Four lifting posts carry a welded steel deck. Each needs a seat on the deck's underside that bears the load and brings the deck into position as it is lowered on.

1. The post ends in a Ø108 flange with a Ø72 spigot, 6 long, which has a 2.5 mm chamfer.
2. The flange's face lies 10 mm below the deck's nominal underside.
3. Four M8 screws come down through the deck on a Ø90 circle, square to the deck's sides.
4. The load is up to 18 kN, downward on the post.
5. The deck can be 3 mm out of flat after welding, yet all four seats must end in one plane.
6. All four spigots must enter together, from up to 4 mm off.
7. A rib stands 63 mm from the post's axis, and a skirt 64 mm on the other side.

We need 240 a year, for dry indoor use.

A plain ring answers this. It is laser cut from S355, which welds readily to the deck. I start from 15 mm plate and mill to 10 after welding, so the 5 mm of stock covers the deck's 3 mm of distortion and all seats come out in one plane.

The outside is Ø110: it covers the post's flange and leaves at least 8 mm to rib and skirt for the weld. Pressure is low. Even after holes and chamfers, more than 3000 mm² of contact carries 18 kN at less than 6 MPa.

The bore is laser cut to 68 and finished to 72.4 after welding, in the same clamping as the seats, because welding can shift a pad by more than the play. So the spigot has 0.4 of play and four can enter at once. A 1.5 mm chamfer at its mouth, cut last, adds to the spigot's 2.5 and gives the 4 mm of lead-in. Four 9 mm holes pass the M8 screws.

CAD program (build123d, mm):

```python
"""Post pad. Welded to the deck with its face z = 0."""

import math
from build123d import *

POST_PAD_D = 110
DECK_PAD_T = 10
POST_PCD = 90
POST_SPIGOT_D = 72
POST_PLAY = 0.4
PAD_LEAD_IN = 1.5
CLEAR = {3: 3.4, 4: 4.5, 5: 5.5, 6: 6.6, 8: 9, 10: 11, 12: 13.5}  # ISO 273 medium
CUT = Mode.SUBTRACT


def ring(pcd, count, start=0):
    return [(pcd / 2 * math.cos(a), pcd / 2 * math.sin(a)) for a in (math.radians(start + 360 * k / count) for k in range(count))]


POST_HOLES = ring(POST_PCD, 4)


def rod(d, start, end, at=((0, 0),), plane=Plane.XY, mode=Mode.ADD):
    """Cylinders between two heights above the plane."""
    with BuildSketch(plane.offset(start)) as sketch:
        with Locations(*at):
            Circle(d / 2)
    extrude(sketch.sketch, amount=end - start, dir=plane.z_dir, mode=mode)


def bore(d, start, end, at=((0, 0),), plane=Plane.XY):
    rod(d, start, end, at, plane, CUT)


def turned(profile):
    """Revolves (diameter, z) corners about z; a third number chamfers that corner."""
    corners, points = [Vector(p[0] / 2, p[1]) for p in profile], []
    for k, p in enumerate(profile):
        here, beside = corners[k], (corners[k - 1], corners[(k + 1) % len(corners)])
        points += [here + (q - here).normalized() * p[2] for q in beside] if len(p) > 2 else [here]
    with BuildSketch(Plane.XZ) as sketch:
        Polygon(*points, align=None)
    revolve(sketch.sketch, Axis.Z)


pilot = POST_SPIGOT_D + POST_PLAY
with BuildPart() as boss:
    turned([(pilot, 0), (POST_PAD_D, 0), (POST_PAD_D, DECK_PAD_T), (pilot, DECK_PAD_T, PAD_LEAD_IN)])
    bore(CLEAR[8], 0, DECK_PAD_T, POST_HOLES)

result = boss.part
```
